Under a drone's hub run two 10 mm aluminium tubes that carry the battery trays. This part joins a tube to a flat plate, either the 1.5 mm hub plate above it or a 2 mm tray below. In both cases the tube's axis lies 18.5 mm from the plate's face, and the plate has one 3.2 mm hole on the tube's centre line. The tube is slid in lengthwise at assembly and must then neither slide nor turn. The worst share of a hard landing is about 10 N along the line from plate to tube. Yearly need: 480.

One shape has to serve above and below the tube, so I draw an eye on a short stem that works either way up. The bore is 10.1 mm, which lets the 10 mm tube slide through, and the eye is 18 mm across, leaving a wall of 3.95 mm. An M3 thread through the side of that wall takes a set screw that locks the tube.

The stem is 9 mm wide and ends 18.5 mm from the bore's axis. A second M3 thread runs up its middle; an M3 × 8 screw gets 6 mm or more of it behind either plate. With 10 N to carry, the 8 mm thickness is set by the threads, which keep 2.5 mm of metal on each side. Fillets of 4 mm blend stem and eye.

It is milled from 6061-T6 as a plain profile, with the two threaded holes drilled in a jig, then anodised.

The part in build123d (millimetres):

```python
"""Rail hanger."""

from build123d import *

HANGER_D, HANGER_T, HANGER_STEM, HANGER_W, HANGER_BORE = 18, 8, 18.5, 9, 10.1
UP = (Align.CENTER, Align.CENTER, Align.MIN)


def rod(d, start, end, mode=Mode.ADD):
    """Adds or cuts a cylinder between two points."""
    way = Vector(end) - Vector(start)
    with Locations(Plane(origin=start, z_dir=way)):
        Cylinder(d / 2, way.length, align=UP, mode=mode)


def hanger_outline():
    with BuildSketch() as outline:
        Circle(HANGER_D / 2)
        with Locations((0, HANGER_STEM / 2)):
            Rectangle(HANGER_W, HANGER_STEM)
        fillet([v for v in outline.vertices() if 0 < v.Y < HANGER_STEM - 1], 4)
    return outline.sketch


with BuildPart() as hanger:
    extrude(Plane.YZ * hanger_outline(), amount=HANGER_T / 2, both=True)
    rod(HANGER_BORE, (-HANGER_T, 0, 0), (HANGER_T, 0, 0), Mode.SUBTRACT)
    rod(3, (0, 0, 0), (0, HANGER_D, 0), Mode.SUBTRACT)  # M3 set screw
    rod(3, (0, 0, HANGER_STEM), (0, 0, 0), Mode.SUBTRACT)  # M3

result = hanger.part
```
